- Locks up to two cable anchors in a drive's nose. Pulled out by hand, without tools, it frees a patient's fingers when power fails.
- Datum: midway between the anchors y 0; underside of the base z 0.
- Anchors: 6.4 mm diameter at y ±3.8, z 7. Each has a groove 3.3 mm wide with a 4 mm neck.
- Slot in the nose, open at the top: 3.3 mm long, y ±12.15, floor at z 3.5, nose top at z 12.8. On both sides a window opens outward below z 7.1.
- Behind the slot, 1 mm from its edge, stands the hood over the drive's screw: y ±8.2, top at z 30.
- The anchors push or pull along their axes with 82 N at most in all.
- It must stay in by itself and be found at a glance.
- 60 a year.

A helper in a hurry needs something obvious to pull, so the key is red and ends in a ring of 18 mm bore, centred 39 mm above the base's underside and well clear of the nose. The bore begins at z 30, level with the hood's top, so a finger passes through it over the hood.

The lower part is a 3 mm plate with two notches, 4.3 mm wide, that straddle the anchors' necks. The anchors' load presses the plate flat against the slot, so nothing drives the key upward.

Two spring legs, 2.2 mm thick, hold it in. Their barbs reach 0.6 mm past the slot's sides into the windows. The barbs slope both ways, so a push seats the key and a firm pull frees it. The leg bends over about 12.7 mm, so the strain is 1.5 × 2.2 × 0.6 / 12.7², or 1.2%. PETG takes that repeatedly where PLA might crack.

It is filament printed flat and solid, so the legs bend along the layers. The notches have chamfered mouths that find the necks.

The part in FreeCAD (millimetres):

```python
"""Release key."""

import FreeCAD as App
import Part
from FreeCAD import Vector

FIT = 0.3
SNUG = 0.15
LEAD_IN = 0.4
WIRE_Y, WIRE_Z = 3.8, 7
ANCHOR_NECK = 4
KEY_T, KEY_Z, KEY_HALF, KEY_BAR, KEY_RING, KEY_RING_Z = 3, 3.5, 8.6, (19, 23), (18, 28), 39
CATCH_Y, CATCH_T, CATCH_BARB, CATCH_Z = 12, 2.2, 0.6, 7.1  # the key's two spring legs; their barbs slope both ways, so that a pull on the ring frees them

notch, barb, leg = (ANCHOR_NECK + FIT) / 2, CATCH_Y + SNUG + CATCH_BARB, CATCH_Y - CATCH_T

inner = [(0, KEY_RING_Z), (0, KEY_Z), (WIRE_Y - notch - LEAD_IN, KEY_Z), (WIRE_Y - notch, KEY_Z + LEAD_IN), (WIRE_Y - notch, WIRE_Z)]
outer = [(WIRE_Y + notch, WIRE_Z), (WIRE_Y + notch, KEY_Z + LEAD_IN), (WIRE_Y + notch + LEAD_IN, KEY_Z), (KEY_HALF, KEY_Z),
         (KEY_HALF, KEY_BAR[0]), (leg, KEY_BAR[0]), (leg, KEY_Z + FIT), (CATCH_Y - FIT, KEY_Z + FIT),
         (barb, CATCH_Z - CATCH_BARB - 0.5), (barb, CATCH_Z - CATCH_BARB - 0.1), (CATCH_Y, CATCH_Z),
         (CATCH_Y, KEY_BAR[1]), (KEY_HALF, KEY_BAR[1] + 3), (KEY_HALF, KEY_RING_Z), (0, KEY_RING_Z)]
arc = Part.Arc(Vector(0, WIRE_Y - notch, WIRE_Z), Vector(0, WIRE_Y, WIRE_Z + notch), Vector(0, WIRE_Y + notch, WIRE_Z)).toShape()
profile = Part.Wire(Part.makePolygon([Vector(0, y, z) for y, z in inner]).Edges + [arc]
                    + Part.makePolygon([Vector(0, y, z) for y, z in outer]).Edges)
half = Part.Face(profile).extrude(Vector(KEY_T, 0, 0))

ring = Part.makeCylinder(KEY_RING[1] / 2, KEY_T, Vector(0, 0, KEY_RING_Z), Vector(1, 0, 0))
hole = Part.makeCylinder(KEY_RING[0] / 2, KEY_T + 2, Vector(-1, 0, KEY_RING_Z), Vector(1, 0, 0))
key = half.fuse([half.mirror(Vector(0, 0, 0), Vector(0, 1, 0)), ring]).cut(hole).removeSplitter()

result = key
Part.show(result)
```
